- Turns under the knife disc of a vegetable cutter and sweeps fallen slices round a well to an opening in its front wall.
- About 326 rpm; up to 80 cm³ of slices fall in each half turn.
- Heights in mm above the well's floor, radii from the shaft's axis.
- Well wall: radius 102.8.
- Fixed boss in the middle: radius 30, 17 high.
- Shaft: a 25 mm shoulder at 20 to rest on, 16 mm above that. A cross pin, 6 × 30, at 26 drives; an equal pin at 38 must be passed when lifting off.
- Disc above: hub of radius 18 down to 30.5, underside at 45 or higher.
- Fingers or slices must not be sheared against the wall.
- Food contact, acid juice, daily hand washing; removed without tools.
- Quantity: 1,500 a year.

This is a light sweeping job in juice, with a part that is handled every day. Polypropylene suits it: food-safe, tough and unharmed by acid. Injection moulding gives the whole shape in one shot, with 3 mm walls and drafted faces.

A flat ring, 198 mm across, runs 3 mm above the floor and carries the slices. Its middle rises as a bell over the boss, with about 2 mm at the side and 3 mm on top, and rests on the shaft's shoulder.

Two paddles stand on the ring, one for each half turn's slices. They are highest near the bell and slope down to under 3 mm at the rim, so they form no shearing edge with the wall.

The hub has a round hole with a cross slot, 31 × 6.3 mm. It slips over the upper pin, and the lower one drives it. The hub ends at 30 mm, 0.5 mm under the disc's.

The model, in FreeCAD:

```python
"""Ejector. z = 0 lies 44 mm below the well's floor, on the shaft's axis."""

import FreeCAD as App
import Part
from FreeCAD import Vector
import math

DRAFT = 1
BOSS_D = 60
COLLAR_TOP = 64
SPINDLE_D = 16
PEG_D = 6
PEG_L = 30
DISC_LOW = 74.5
EJECTOR_D, EJECTOR_Z, EJECTOR_WALL, EJECTOR_TOP = 198, 47, 3, DISC_LOW - 0.5


def at_height(piece, z):
    return [e for e in piece.Edges if abs(e.CenterOfMass.z - z) < 0.01]


def turned(*profile):
    """A round piece from its half section, as (radius, z)."""
    points = [Vector(r, 0, z) for r, z in profile]
    face = Part.Face(Part.makePolygon(points + points[:1]))
    return face.revolve(Vector(0, 0, 0), Vector(0, 0, 1), 360)


def rounded(centres, r, z):
    """A closed outline with an arc about each centre, anticlockwise from +x."""
    turn = 360 / len(centres)
    arcs = [
        Part.makeCircle(r, Vector(x, y, z), Vector(0, 0, 1), i * turn, (i + 1) * turn)
        for i, (x, y) in enumerate(centres)
    ]
    edges = []
    for arc, following in zip(arcs, arcs[1:] + arcs[:1]):
        edges += [arc, Part.makeLine(arc.Vertexes[-1].Point, following.Vertexes[0].Point)]
    return Part.Wire(edges)


def drafted(centres, r, z):
    """A rounded piece from z to the ejector's top, narrowing by the draft."""
    inset = (EJECTOR_TOP - z) * math.tan(math.radians(DRAFT))
    return Part.makeLoft([rounded(centres, r, z), rounded(centres, r - inset, EJECTOR_TOP)], True, True)


def rectangle(length, width, z):
    x, y = length / 2, width / 2
    return Part.makePolygon([Vector(-x, -y, z), Vector(x, -y, z), Vector(x, y, z), Vector(-x, y, z), Vector(-x, -y, z)])


bell, t = BOSS_D / 2 + 2, EJECTOR_WALL
ejector = turned((0, COLLAR_TOP), (bell - 1, COLLAR_TOP), (bell, EJECTOR_Z), (EJECTOR_D / 2, EJECTOR_Z), (EJECTOR_D / 2 - 0.05, EJECTOR_Z + t), (bell + t, EJECTOR_Z + t),
                 (bell + t - 1, COLLAR_TOP + t), (0, COLLAR_TOP + t))
ejector = ejector.rotated(Vector(0, 0, 0), Vector(0, 0, 1), 90)  # the seam lies under a paddle

paddle_r = (bell + 1 + EJECTOR_D / 2 - 2) / 2
paddle_end = (t + 0.5) / 2
reach = (EJECTOR_D / 2 - bell - 3) / 2 - paddle_end
paddles = [
    drafted([(0, y + reach), (0, y - reach)], paddle_end, EJECTOR_Z + t)
    for y in (paddle_r, -paddle_r)
]
ejector = ejector.multiFuse(paddles).removeSplitter()
ejector = ejector.cut(turned((bell + 8, EJECTOR_TOP), (EJECTOR_D / 2, EJECTOR_Z + t + 2), (EJECTOR_D / 2, EJECTOR_TOP)))  # they run out, and so shear nothing at the wall

x = (PEG_L + 2 * t + 2) / 2 - t
y = (PEG_D + 2 * t + 1.4) / 2 - t
collar_h = EJECTOR_TOP - COLLAR_TOP - t
collar_r = SPINDLE_D / 2 + t + 0.7
collar = drafted([(x, y), (-x, y), (-x, -y), (x, -y)], t, COLLAR_TOP + t).fuse(
    Part.makeCone(collar_r, collar_r - collar_h * math.tan(math.radians(DRAFT)), collar_h, Vector(0, 0, COLLAR_TOP + t))
)
ejector = ejector.fuse(collar).removeSplitter()

edges = [e for e in at_height(ejector, EJECTOR_Z + t) + at_height(ejector, COLLAR_TOP) if e.Length < math.pi * EJECTOR_D - 1]
ejector = ejector.makeFillet(0.8, edges)

# passes over the shaft and its pegs
depth = EJECTOR_TOP - COLLAR_TOP
flare = 2 * depth * math.tan(math.radians(DRAFT / 2))
shaft_r = SPINDLE_D / 2 + 0.15
shaft = Part.makeCone(shaft_r, shaft_r + flare / 2, depth, Vector(0, 0, COLLAR_TOP))
pegs = Part.makeLoft(
    [
        rectangle(PEG_L + 1, PEG_D + 0.3, COLLAR_TOP),
        rectangle(PEG_L + 1 + flare, PEG_D + 0.3 + flare, EJECTOR_TOP),
    ],
    True,
    True,
)
ejector = ejector.cut(shaft).cut(pegs)

result = ejector
Part.show(result)
```
